The roller brush of a floor sweeping robot is a bristle sleeve on a core. A cleaner pulls the worn roller off sideways and pushes on a new one, so the core has to engage its drive without tools.

- The sleeve is 230 mm long with a 25.5 mm bore, and is glued to the core.
- Two end stubs carry the core. Their shoulders, 25 mm across, stand 230 mm apart.
- From each shoulder a plug 21.9 mm across reaches 20 mm inward.
- The driven stub has a cross pin, 4 mm thick and 25 mm long, 5 mm in from its shoulder. The other stub has none.
- Speed 1,000 rpm; torque 0.2 N m, 0.7 N m at a jam.
- It should not matter which end goes in first.
- Dust and damp.
- 300 a year.

A tube does this job with little mass to spin. I take 6061-T6 tube of 25.4 mm outside diameter, which slips into the sleeve with 0.1 mm to spare, and a 2.1 mm wall.

Drawn tube is not round or true enough inside to centre a roller at 1,000 rpm. Both ends are therefore bored to 22 mm, 22 mm deep: 0.1 mm of play on the plug, and 2 mm beyond its tip. That leaves 1.7 mm of wall.

An open slot across each end takes the drive pin. It is 4.76 mm wide, so the pin drops in after a small twist, and 10 mm deep, so the tube meets the shoulder before the pin meets the slot's end. At a jam each wall pushes with 0.7/0.0237 = 30 N, which is little for this wall.

Slotting both ends costs one more cut and lets the roller go in either way round. The bores have a 0.3 mm lead-in. The core is anodised against damp.

The room between the shoulders is 230 mm long. A core of the same length would have no end play, and one cut slightly long would push the stubs apart and load their bearings endways. The core is therefore 229.5 mm long, within 0.1 mm either way, which leaves 0.4 to 0.6 mm of play. The sleeve stands about 0.25 mm past each end of it, and its 25.5 mm bore clears the 25 mm shoulders.

The part in build123d (millimetres):

```python
"""Brush core."""

from build123d import *

SIDES = (1, -1)
CUT = Mode.SUBTRACT
BRUSH_L, END_PLAY = 230, 0.5  # room between the stubs' shoulders, and what the core leaves free of it
CORE_D, CORE_WALL, CORE_BORE, CORE_SLOT = 25.4, 2.1, 22, (4.763, 10)
STUB_PLUG = 20


def rods(d, points, way, length, mode=Mode.ADD):
    add([Solid.make_cylinder(d / 2, length, Plane(p, z_dir=way)) for p in points], mode=mode)


def holes(d, points, way, depth):
    rods(d, points, way, depth, CUT)


def tube(d, wall, length, start=0):
    with BuildPart() as part:
        with BuildSketch(Plane.XY.offset(start)):
            Circle(d / 2)
            Circle(d / 2 - wall, mode=CUT)
        extrude(amount=length)
    return part.part


length = BRUSH_L - END_PLAY  # within 0.1 either way

width, depth = CORE_SLOT
with BuildPart() as part:
    add(tube(CORE_D, CORE_WALL, length, -length / 2))
    for s in SIDES:
        holes(CORE_BORE, [(0, 0, s * length / 2)], (0, 0, -s), STUB_PLUG + 2)
    chamfer(part.edges().filter_by(lambda e: e.geom_type == GeomType.CIRCLE and abs(e.arc_center.Z) > length / 2 - 1 and e.radius < CORE_D / 2 - 1), 0.3)
    with BuildSketch(Plane.XZ):
        with Locations((0, length / 2), (0, -length / 2)):
            SlotOverall(2 * depth, width, rotation=90)
    extrude(amount=CORE_D, both=True, mode=CUT)

result = part.part
```
